Design the duct that surrounds one propeller of a small camera drone. It guides the air and keeps the blades off people and walls. The datum is the rotor axis at the top face of the mounting plate; angle 0 points outboard.

The propeller is 76.2 mm across and its blades sweep between 12 and 22 mm above the plate. The plate is 3 mm thick, with 2.2 mm holes at 39.5 mm radius, at 0, 169 and 191 degrees. Three motor leads of 1.6 mm lie on the plate at 180 degrees and stay soldered when the duct is changed.

The next duct's axis is 90 mm away, so stay inside 45 mm radius. Another plate lies 30 mm above the datum, overlaps the edge and may sag 0.4 mm.

Expect wall strikes, and a knock of 27 N from below at the outboard hole. All four corners should use the same piece, 2,000 a year.

Repeated knocks call for a tough plastic, and 2,000 identical pieces a year support a mould, so this is injection-moulded PC-ABS with a 1.2 mm wall.

The bore is 77.6 mm at the rim and opens upward by 0.5 degrees for release, which keeps the tip gap between 0.7 and 0.9 mm. Above 22.9 mm it flares to a lip 89.4 mm across, 0.6 mm from the next duct. The height of 28.6 mm leaves 1.4 mm under the upper plate.

Three 5 mm bosses straddle the wall over the plate's holes. They reach into the propeller's circle, so they stop at 9.4 mm, 2.6 mm below the blades. Their 1.6 mm pilot holes take thread-forming M2 screws.

A notch 9 mm wide and 4 mm high lets the rim drop over the leads. It just fits between the inner bosses. Lip and lower bead make an undercut outside, so two slides form the barrel.

CAD program (CadQuery, mm):

```python
"""Duct."""

from math import radians, tan
import cadquery as cq

LEAD_IN = 0.3
DUCT_H, DUCT_WALL, DUCT_DRAFT = 28.6, 1.2, 0.5
BORE_R, LIP_R, LIP_T, FLARE_R = 38.8, 44.7, 0.9, 5.7
BEAD_R, BEAD_H, BEAD_EDGE_H, BEAD_FILLET = 40.5, 1.2, 0.9, 0.6
BOSS_CIRCLE_R, BOSS_D, BOSS_H, BOSS_TIP, BOSS_TIP_R = 39.5, 5, 5, 9.4, 0.4
BOSS_ANGLES, BOSS_FILLET = (0, 169, 191), 0.5
SEAM_R, SEAM_PROUD, SEAM_H = 0.5, 0.12, 24  # up both sides of the barrel, where the mould's slides meet
BOSS_PILOT, BOSS_PILOT_DEPTH = 1.6, 6  # for a thread-forming M2 screw
NOTCH_W, NOTCH_H, NOTCH_R = 9, 4, 1  # in the rim, between the inner bosses: the motor's three leads pass here, on top of the arm


def at_boss_places(part):
    places = [
        cq.Location((0, 0, 0), (0, 0, 1), a) * cq.Location((BOSS_CIRCLE_R, 0, 0))
        for a in BOSS_ANGLES
    ]
    return cq.Workplane("XY").newObject([part.val().moved(place) for place in places])


def plain_duct():
    """The duct without the notch in its rim."""
    slope = tan(radians(DUCT_DRAFT))
    throat_z = DUCT_H - FLARE_R
    throat_r = BORE_R + throat_z * slope

    bead = [(BEAD_R, 0), (BEAD_R, BEAD_EDGE_H), (BORE_R + DUCT_WALL, BEAD_H)]
    draft = cq.Vector(slope, 1, 0)
    outer_flare = cq.Edge.makeTangentArc(
        cq.Vector(throat_r + DUCT_WALL, throat_z, 0), draft, cq.Vector(LIP_R, DUCT_H - LIP_T, 0)
    )
    inner_flare = cq.Edge.makeTangentArc(
        cq.Vector(throat_r, throat_z, 0), draft, cq.Vector(LIP_R, DUCT_H, 0)
    )
    wall = (
        cq.Sketch()
        .segment((throat_r, throat_z), (BORE_R, 0))
        .segment((BORE_R, 0), bead[0])
        .segment(bead[0], bead[1])
        .segment(bead[1], bead[2])
        .segment(bead[2], (throat_r + DUCT_WALL, throat_z))
        .edge(outer_flare)
        .segment((LIP_R, DUCT_H - LIP_T), (LIP_R, DUCT_H))
        .edge(inner_flare)
        .assemble()
        .vertices(cq.selectors.NearestToPointSelector((*bead[-1], 0)))
        .fillet(BEAD_FILLET)
        .reset()
    )
    duct = cq.Workplane("XZ").placeSketch(wall).revolve(360, (0, 0, 0), (0, 1, 0))

    boss = (
        cq.Workplane("XZ")
        .moveTo(0, BOSS_TIP)
        .lineTo(0, 0)
        .lineTo(BOSS_D / 2, 0)
        .lineTo(BOSS_D / 2 - BOSS_H * slope, BOSS_H)
        .tangentArcPoint((BOSS_TIP_R, BOSS_TIP), relative=False)
        .close()
        .revolve(360, (0, 0, 0), (0, 1, 0))
    )
    duct = duct.union(at_boss_places(boss)).edges("%BSPLINE").fillet(BOSS_FILLET)

    seam = (
        cq.Workplane("XY")
        .circle(SEAM_R)
        .extrude(SEAM_H)
        .rotate((0, 0, 0), (0, 1, 0), DUCT_DRAFT)
        .translate((BORE_R + DUCT_WALL + SEAM_PROUD - SEAM_R, 0, BEAD_EDGE_H / 2))
    )
    for angle in (90, 270):
        duct = duct.union(seam.rotate((0, 0, 0), (0, 0, 1), angle))

    pilot = (
        cq.Workplane("XZ")
        .polyline(
            [
                (0, 0),
                (BOSS_PILOT / 2 + LEAD_IN, 0),
                (BOSS_PILOT / 2, LEAD_IN),
                (BOSS_PILOT / 2, BOSS_PILOT_DEPTH),
                (0, BOSS_PILOT_DEPTH),
            ]
        )
        .close()
        .revolve(360, (0, 0, 0), (0, 1, 0))
    )
    return duct.cut(at_boss_places(pilot))


def notch_room():
    """The way of the motor's leads through the duct's wall."""
    return (
        cq.Workplane("YZ")
        .rect(NOTCH_W, 2 * NOTCH_H)
        .extrude(-LIP_R)
        .edges("|X")
        .fillet(NOTCH_R)
    )


result = plain_duct().cut(notch_room())
```
